We need the carriage that carries a gantry's head sideways along its beam. From its middle, u runs along the travel, v up, and w forward from the rail seats.

Behind it are four guide blocks, 27 mm wide, at u ±38, v ±26, faces at w 13, with M3 on a 20 mm square. The head sits at w 33 on M5 at u ±36.5, v ±53 and 4 mm dowels at u 0, v ±53; its screws go in from behind. The beam's walls fill v ±43 to ±46 up to w 24, and a fixed cover fills v ±38.5 from w 24 to 30.

A belt clamp, 24 mm long, spans v -19 to -0.5 up to w 19.5, on M3 at u ±7, v -4.2. A key reaches it from below. The belt's gear fills v ±11.5 up to w 19. The end stops leave 106 mm of length. The head weighs 60 N, centred 60 mm ahead of the rail seats, and accelerates at 3 m/s². Dusty shop, 300 a year.

The carriage has to get round a fixed cover, so its section is a trough. A 9 mm web lies on the blocks, and two 3 mm legs pass through the 4.5 mm slots with 0.75 mm on each side. Ears outside them carry the head.

The ears reach to v ±59. That puts the M5 screws clear of the beam, where a key gets at them from behind. The head's centre is 60 - 33 = 27 mm ahead of their face, so its moment there is 60 x 0.027 = 1.6 N m, or about 15 N at each ear. Its weight puts 30 N across each leg, 11 mm from the web, which bends it with about 2 MPa. So the thin legs are hardly stressed.

I mill it from 6061-T6 bar, because block seats and head face must be parallel. One shoulder at v 39.5 lines up the upper blocks. A tunnel 24 mm wide clears the belt and thins the web to 2.5 mm, with a pocket beside it for the clamp. A shallow groove through the lower edge lets the key in.

At 104 mm long it leaves 1 mm to each stop.

CAD program (FreeCAD, mm):

```python
"""X carriage."""

import FreeCAD as App
import Part
from FreeCAD import Vector

CLEAR = {2: 2.4, 3: 3.4, 4: 4.5, 5: 5.5, 6: 6.6}
COUNTERBORE = {3: 6, 4: 8, 5: 9.5}
DOWEL_TIGHT = 3.98


def pm(size):
    return (-size, size)


def spots(x, y, z):
    """Places on a face that looks up; each coordinate is a number or a row of numbers."""
    xs, ys, zs = (v if isinstance(v, (tuple, list, range)) else (v,) for v in (x, y, z))
    return [Vector(a, b, c) for a in xs for b in ys for c in zs]


def both_halves(half):
    return half + [(-y, z) for y, z in reversed(half)]


X_DRIVE_V = 0
X_PAD = 33
MGN12_BLOCK_W, MGN12_TOP, MGN12_SCREWS = 27, 13, 20
TWIN_V = pm(26)
TWIN_BLOCK_U = pm(38)
CLAMP_TOP = 19.5
CLAMP_SCREWS = (7, -4.2)
WEB_TOP = 22
TUNNEL_HALF, SEAT_V, SHOULDER_W = 12, (-40, TWIN_V[1] + MGN12_BLOCK_W / 2), 10
TWIN_UNDERSIDE = [(SEAT_V[0], SHOULDER_W), (SEAT_V[0], MGN12_TOP), (-TUNNEL_HALF, MGN12_TOP), (-TUNNEL_HALF, CLAMP_TOP),
                  (TUNNEL_HALF, CLAMP_TOP), (TUNNEL_HALF, MGN12_TOP), (SEAT_V[1], MGN12_TOP), (SEAT_V[1], SHOULDER_W)]
CLAMP_POCKET, KEY_WAY = (pm(15), (-19.5, -8), 2.6), (pm(9), (-76, -33))
CARRIAGE_L, CARRIAGE_HALF, TROUGH_HALF, EAR_L, EAR_HALF, EAR_W, HEAD_SCREWS = 104, 42.25, 39.25, 86, 59, 25, (36.5, 53)
EAR_ROOT = 48
X_CARRIAGE = TWIN_UNDERSIDE + both_halves([(CARRIAGE_HALF, SHOULDER_W), (CARRIAGE_HALF, EAR_W), (EAR_HALF, EAR_W), (EAR_HALF, X_PAD),
                                           (TROUGH_HALF, X_PAD), (TROUGH_HALF, WEB_TOP)])
EAR_NOTCHES, NOTCH_R = [((p * EAR_L / 2, p * 62), (q * EAR_ROOT, q * 68)) for p in (-1, 1) for q in (-1, 1)], 6.2


def about(middle, size):
    return (middle - size / 2, middle + size / 2)


def block(x, y, z, radius=0):
    """A box between the given limits, its upright edges rounded by radius."""
    box = Part.makeBox(abs(x[1] - x[0]), abs(y[1] - y[0]), abs(z[1] - z[0]), Vector(min(x), min(y), min(z)))
    if radius:
        upright = [e for e in box.Edges if e.BoundBox.ZLength > abs(z[1] - z[0]) / 2]
        box = box.makeFillet(radius, upright)
    return box


def drill(places, d, depth):
    return [Part.makeCylinder(d / 2, depth, p - Vector(0, 0, depth)) for p in places]


def counterbore(places, size, depth, sink):
    return drill(places, CLEAR[size], depth) + drill(places, COUNTERBORE[size], sink)


def countersink(places, size, depth):
    height = 0.62 * size
    cones = [Part.makeCone(size / 2, 1.12 * size, height, p - Vector(0, 0, height)) for p in places]
    return drill(places, CLEAR[size], depth) + cones


def block_screws(blocks, rails):
    return [at for u in blocks for v in rails for at in spots(about(u, MGN12_SCREWS), about(v, MGN12_SCREWS), WEB_TOP)]


def clamp_screws():
    return spots(pm(CLAMP_SCREWS[0]), X_DRIVE_V + CLAMP_SCREWS[1], WEB_TOP)


def twin_carriage_cuts():
    cuts = [block(*CLAMP_POCKET[:2], (MGN12_TOP, CLAMP_TOP), CLAMP_POCKET[2]),
            block(*KEY_WAY, (SHOULDER_W, MGN12_TOP))]
    cuts += counterbore(block_screws(TWIN_BLOCK_U, TWIN_V), 3, WEB_TOP - MGN12_TOP, 4)
    cuts += countersink(clamp_screws(), 3, WEB_TOP - CLAMP_TOP)
    return cuts


profile = [Vector(-CARRIAGE_L / 2, y, z) for y, z in X_CARRIAGE]
part = Part.Face(Part.makePolygon(profile + profile[:1])).extrude(Vector(CARRIAGE_L, 0, 0))

cuts = twin_carriage_cuts()
cuts += drill(spots(pm(HEAD_SCREWS[0]), pm(HEAD_SCREWS[1]), X_PAD), CLEAR[5], X_PAD - EAR_W)
cuts += drill(spots(0, pm(HEAD_SCREWS[1]), X_PAD), DOWEL_TIGHT, X_PAD - EAR_W)
for u, v in EAR_NOTCHES:
    cuts.append(block(u, v, (EAR_W, X_PAD), NOTCH_R))

for tool in cuts:
    part = part.cut(tool)

result = part.removeSplitter()
Part.show(result)
```
